This part closes a servo's gearbox and is also the face by which the servo is bolted to a flat plate. Yearly need: 3,000.

Take the output axis and the case's rim as datum, z outward. The rim is 58 x 40 mm, from x -20 to 38. It has M3 threads at x -16.9 and 34.9, y ±16.9, for button-head screws (head 5.7 mm across, 1.65 mm high), and two 3 mm dowels 2 mm proud at x -4.5, y ±17.1. The end wall at x -20 has an opening 27 wide and 19.5 deep, to be closed against grease.

It holds a 10 mm output bush (flange seat z -1, 4.5 deep), the ends of two 3 mm pins (x 15.6, y ±7.05, from z -2 to 1) and a 4.5 mm bush (x 25.6, y 10.1, seat z -2, 3.5 deep).

The plate takes M4 screws at x -11 and 29, y ±14. A tie on the motor stands at z 2.9 and must stay clear of the plate. Peak: 11.8 N·m, with 118 N sideways on the shaft at z 16.

The plate must clear the motor's tie at z 2.9, so four bosses are faced off at z 3.8. Everything else stays below them: the hub around the output bush ends at z 3.6, and the corners are sunk 0.7 mm for the screw heads. With bosses inside as well, the M4 threads are 5.8 mm long in a plate only 2 mm thick.

Die-cast A380 gives plate, bosses and tongue in one piece, parted at the inner face. Bearing seats, dowel holes and mounting faces are then machined.

The tongue closes the end opening. It stays as cast, so it has 0.3 mm of play at flanks and tip and does not fight the dowels for position. The dowel and pin holes are reamed to 3.03 mm, a slip fit, so the cover goes on by hand over four pins. The dowels carry the torque between case and cover, about 11.8 / 0.0342 = 345 N each.

CAD program (build123d, mm):

```python
"""Cover."""

from functools import cache
from math import asin, cos, degrees, radians, sqrt, tan
from build123d import *

CASE_L, CASE_W, CASE_H = 58, 40, 25
SHAFT_FROM_END = 20
CASE_X = CASE_L / 2 - SHAFT_FROM_END
CORNER_R = 2.5
DRAFT_OUT, DRAFT_IN, DRAFT_BOSS = 1, 2, 5
STOCK = 0.3  # cast on to the faces that are machined
FLOOR_R = 0.6
SCREW_INSET = 3.1
WINDOW_W, WINDOW_Z = 27, 5.5  # the opening in the case's end wall: its width, and its sill's height above the case's back
MOUNT_L, MOUNT_W = 40, 28  # pattern of the M4 mounting holes
BOSS_D = 7
INNER_BOSS_H = 2
BUSH_BOSS_D = 8
DOWELS_AT = [(-4.5, y) for y in (-17.1, 17.1)]
M3_CLEAR = 3.4
M4 = 4
M4_CORE = 3.3
LEAD_IN = 0.3
COVER_T, COVER_EDGE_R = 2, 0.6
MOUNT_BOSS_H, CORNER_SINK, SINK_R = 1.8, 0.7, 2.95  # the screws' heads lie below the mounting face
COVER_HUB_D, COVER_HUB_H = 16, 1.6  # hub and spindle bosses lie below it too
TONGUE_T, TONGUE_R, TONGUE_PLAY = 2.3, 1, 0.3  # tongue and window stay as cast, so the tongue is free at its flanks and its tip
COVER_BOSS_H = 2  # inside, over the spindles
MAIN_D = 10
MAIN_L = 5.5
MAIN_SEAT_BORE = MAIN_D - 0.02
MAIN_BOSS_D, MAIN_LEAD_IN = 16.5, 0.8  # the lead-in clears the bend under the flange
FRONT_BOSS_Z = CASE_H - 1
PIN_L = 26
PIN_SLIP_BORE = 3.03
PIN_DRILL = 2.8
BUSH_SEAT_BORE, BUSH_SEAT_L, BUSH_DRILL = 4.48, 3.5, 4.3  # the bush's oversize is taken off its seat
REAM_ROOM, DRILL_POINT = 0.6, 140  # drilled this much deeper than reamed
WORM_MODULE = 0.6
WORM_PITCH_D = 7
WORM_WHEEL_TEETH = 22
WORM_ANGLE = degrees(asin(WORM_MODULE / WORM_PITCH_D))  # 4.9 degrees: at rest, with a friction of 0.1 or more, it locks itself
WORM_WHEEL = dict(module=WORM_MODULE, teeth=WORM_WHEEL_TEETH, shift=0, helix=WORM_ANGLE)
PINION_TEETH = 12
SHIFT = 0.4
FIRST_PINION, FIRST_WHEEL = dict(module=0.4, teeth=PINION_TEETH, shift=SHIFT), dict(module=0.4, teeth=40, shift=-SHIFT)
SECOND_PINION, SECOND_WHEEL = dict(module=0.6, teeth=PINION_TEETH, shift=SHIFT), dict(module=0.6, teeth=35, shift=-SHIFT)
THIRD_PINION, OUTPUT_GEAR = dict(module=0.7, teeth=PINION_TEETH, shift=SHIFT), dict(module=0.7, teeth=37, shift=-SHIFT)
EDGE_BREAK = 0.2


def pitch_r(module, teeth, shift, helix=0):
    return module * teeth / 2 / cos(radians(helix))


def centres(pinion, wheel):
    return pitch_r(**pinion) + pitch_r(**wheel)


SPINDLE_Y = centres(SECOND_PINION, SECOND_WHEEL) / 2
SPINDLE_X = sqrt(centres(THIRD_PINION, OUTPUT_GEAR) ** 2 - SPINDLE_Y ** 2)
WORM_CENTRES = WORM_PITCH_D / 2 + pitch_r(**WORM_WHEEL)
FIRST_AT = (SPINDLE_X + sqrt(centres(FIRST_PINION, FIRST_WHEEL) ** 2 - (WORM_CENTRES - SPINDLE_Y) ** 2), WORM_CENTRES)
SECOND_AT, THIRD_AT = (SPINDLE_X, SPINDLE_Y), (SPINDLE_X, -SPINDLE_Y)
PINS_AT = [SECOND_AT, THIRD_AT]
MOUNTS_AT = [(CASE_X + i * MOUNT_L / 2, j * MOUNT_W / 2) for i in (-1, 1) for j in (-1, 1)]
SCREWS_AT = [(CASE_X + i * (CASE_L / 2 - SCREW_INSET), j * (CASE_W / 2 - SCREW_INSET)) for i in (-1, 1) for j in (-1, 1)]
COVER_BOSS_Z = CASE_H - COVER_BOSS_H
COVER_PIN_DEPTH = PIN_L - COVER_BOSS_Z + 0.3
UP = (Align.CENTER, Align.CENTER, Align.MIN)
DOWN = (Align.CENTER, Align.CENTER, Align.MAX)


def revolved(points):
    """A round solid about Z from its (radius, z) outline."""
    with BuildPart() as body:
        with BuildSketch(Plane.XZ):
            Polygon(*points, align=None)
        revolve(axis=Axis.Z)
    return body.part


def boss(d, foot, top, root=0.5, crown=0.4):
    """A drafted boss that rises from a wall at z = foot to z = top, up or down, with a root fillet."""
    way, r = (1 if top > foot else -1), d / 2
    r_top, skirt = r - abs(top - foot) * tan(radians(DRAFT_BOSS)), r + root
    with BuildPart() as body:
        with BuildSketch(Plane.XZ) as half:
            toe = [(skirt, foot)] if root else []
            Polygon((0, foot - way / 2), (skirt, foot - way / 2), *toe, (r, foot), (r_top, top), (0, top), align=None)
            for corner, radius in (((r, foot), root), ((r_top, top), crown)):
                if radius:
                    fillet(half.vertices().sort_by_distance((*corner, 0))[0], radius)
        revolve(axis=Axis.Z)
    return body.part


def blind_hole(d, mouth, depth, way, drill=None, drill_depth=None, point=DRILL_POINT, lead_in=LEAD_IN):
    """A reamed, bored or tapped hole with its lead-in, and what its drill leaves below it."""
    points = [(0, -1), (d / 2 + lead_in, -1), (d / 2 + lead_in, 0), (d / 2, lead_in), (d / 2, depth)]
    if drill:
        points += [(drill / 2, depth), (drill / 2, drill_depth), (0, drill_depth + drill / 2 / tan(radians(point / 2)))]
    else:
        points += [(0, depth)]
    return revolved([(r, mouth + way * z) for r, z in points])


def cored_seat(mouth, length, way):
    """The tapered core pin that leaves stock in the seat of an output bush."""
    r, slope = MAIN_D / 2 - STOCK, tan(radians(DRAFT_IN))
    return revolved([(x, mouth + way * z) for x, z in ((0, -1), (r + slope, -1), (r - length * slope, length), (0, length))])


def core_pin(d, mouth, depth, way):
    """A tapered pin that cores a hole for the drill."""
    r, slope = d / 2 - STOCK / 2, tan(radians(DRAFT_IN * 1.5))
    with BuildPart() as pin:
        add(revolved([(x, mouth + way * z) for x, z in ((0, -1), (r + slope, -1), (r - depth * slope, depth), (0, depth))]))
        fillet(pin.edges().filter_by(GeomType.CIRCLE).sort_by(SortBy.RADIUS)[0], FLOOR_R)
    return pin.part


@cache
def cover_outer():
    """The cover's plate and outer bosses. It is parted at its inner face, z = 0."""
    with BuildPart() as plate:
        with BuildSketch():
            with Locations((CASE_X, 0)):
                RectangleRounded(CASE_L, CASE_W, CORNER_R)
        extrude(amount=COVER_T, taper=DRAFT_IN * 1.5)
        fillet(plate.edges().group_by(Axis.Z)[-1], COVER_EDGE_R)
        with Locations(*MOUNTS_AT):
            add(boss(BOSS_D, COVER_T, COVER_T + MOUNT_BOSS_H + STOCK, root=0.6, crown=0))
        with BuildSketch(Plane.XY.offset(COVER_T - CORNER_SINK)):
            with Locations((CASE_X, 0)):
                with GridLocations(CASE_L, CASE_W, 2, 2):
                    RectangleRounded(2 * (SCREW_INSET + SINK_R), 2 * (SCREW_INSET + SINK_R), SINK_R)
        extrude(amount=COVER_T, taper=-DRAFT_BOSS, mode=Mode.SUBTRACT)
        add(boss(COVER_HUB_D, COVER_T, COVER_T + COVER_HUB_H, root=0.6, crown=0.6))
        with Locations(*PINS_AT, FIRST_AT):
            add(boss(BOSS_D + 0.6, COVER_T, COVER_T + COVER_HUB_H, crown=0.8))
    return plate.part


@cache
def cover_inner():
    """What hangs under the cover: the tongue that closes the window, and the bosses."""
    length = CASE_H - WINDOW_Z - TONGUE_PLAY
    half, end = WINDOW_W / 2 - TONGUE_PLAY, -SHAFT_FROM_END
    lean_out, lean_in = (length * tan(radians(a)) for a in (DRAFT_OUT, DRAFT_OUT * 1.5))
    with BuildPart() as under:
        with BuildSketch():
            with Locations((end + TONGUE_T / 2, 0)):
                Rectangle(TONGUE_T, 2 * half)
        with BuildSketch(Plane.XY.offset(-length)):
            with Locations((end + (TONGUE_T + lean_out - lean_in) / 2, 0)):
                Rectangle(TONGUE_T - lean_out - lean_in, 2 * (half - lean_in))
        loft()
        with BuildSketch(Plane.XZ) as root:
            toe = (end + TONGUE_T, 0)
            Polygon((end + 1, -2), (toe[0] - 2 * lean_in / length, -2), toe, (toe[0] + 2, 0), (toe[0] + 2, 0.5), (end + 1, 0.5), align=None)
            fillet(root.vertices().sort_by_distance((*toe, 0))[0], TONGUE_R)
        extrude(amount=half - TONGUE_R / 2, both=True)
        add(boss(MAIN_BOSS_D, 0, FRONT_BOSS_Z - CASE_H - STOCK))
        with Locations(*MOUNTS_AT):
            add(boss(BOSS_D - 0.6, 0, -INNER_BOSS_H, root=0.2))
        with Locations(*PINS_AT):
            add(boss(BOSS_D, 0, -COVER_BOSS_H - STOCK))
        with Locations(FIRST_AT):
            add(boss(BUSH_BOSS_D, 0, -COVER_BOSS_H - STOCK))
    return under.part


@cache
def cover_cores():
    """What the core's pins keep open: the output bush's seat, the spindle seats and the mounting holes"""
    with BuildPart() as cores:
        add(cored_seat(FRONT_BOSS_Z - CASE_H, CASE_H + COVER_T + COVER_HUB_H - FRONT_BOSS_Z, 1))
        with Locations(FIRST_AT):
            add(core_pin(BUSH_DRILL, -COVER_BOSS_H, BUSH_SEAT_L, 1))
        with Locations(*PINS_AT):
            add(core_pin(PIN_DRILL, -COVER_BOSS_H, COVER_PIN_DEPTH + REAM_ROOM, 1))
        with Locations(*MOUNTS_AT):
            add(core_pin(M4_CORE, -INNER_BOSS_H, INNER_BOSS_H + COVER_T + MOUNT_BOSS_H - 1, 1))
    return cores.part


@cache
def cover_casting():
    with BuildPart() as casting:
        add([cover_outer(), cover_inner()])
        add(cover_cores(), mode=Mode.SUBTRACT)
    return casting.part


@cache
def make_cover():
    with BuildPart() as cover:
        add(cover_casting())
        # Mounting face: four M4 on 40 x 28
        with Locations(*[(x, y, COVER_T + MOUNT_BOSS_H) for x, y in MOUNTS_AT]):
            Cylinder(BOSS_D / 2, 2 * STOCK, align=UP, mode=Mode.SUBTRACT)
            add(blind_hole(M4, 0, MOUNT_BOSS_H + COVER_T + COVER_BOSS_H + STOCK, -1, lead_in=0.1), mode=Mode.SUBTRACT)
        with Locations(*SCREWS_AT):
            Hole(M3_CLEAR / 2)
        # Spindle seats
        with Locations(*[(x, y, -COVER_BOSS_H) for x, y in (*PINS_AT, FIRST_AT)]):
            Cylinder(BUSH_BOSS_D / 2, 2 * STOCK, align=DOWN, mode=Mode.SUBTRACT)
        with Locations((0, 0, FRONT_BOSS_Z - CASE_H)):
            Cylinder(MAIN_BOSS_D / 2, 2 * STOCK, align=DOWN, mode=Mode.SUBTRACT)
            add(blind_hole(MAIN_SEAT_BORE, 0, MAIN_L, 1, lead_in=MAIN_LEAD_IN), mode=Mode.SUBTRACT)
        with Locations(*PINS_AT):
            add(blind_hole(PIN_SLIP_BORE, -COVER_BOSS_H, COVER_PIN_DEPTH, 1, PIN_DRILL, COVER_PIN_DEPTH + REAM_ROOM), mode=Mode.SUBTRACT)
        with Locations(FIRST_AT):
            add(blind_hole(BUSH_SEAT_BORE, -COVER_BOSS_H, BUSH_SEAT_L, 1, BUSH_DRILL, BUSH_SEAT_L + REAM_ROOM, 180), mode=Mode.SUBTRACT)
        # Two dowels locate it on the case, and carry the torque across the rim
        with Locations(*DOWELS_AT):
            add(blind_hole(PIN_SLIP_BORE, 0, COVER_T + STOCK, 1, lead_in=EDGE_BREAK), mode=Mode.SUBTRACT)
    return cover.part


result = make_cover()
```
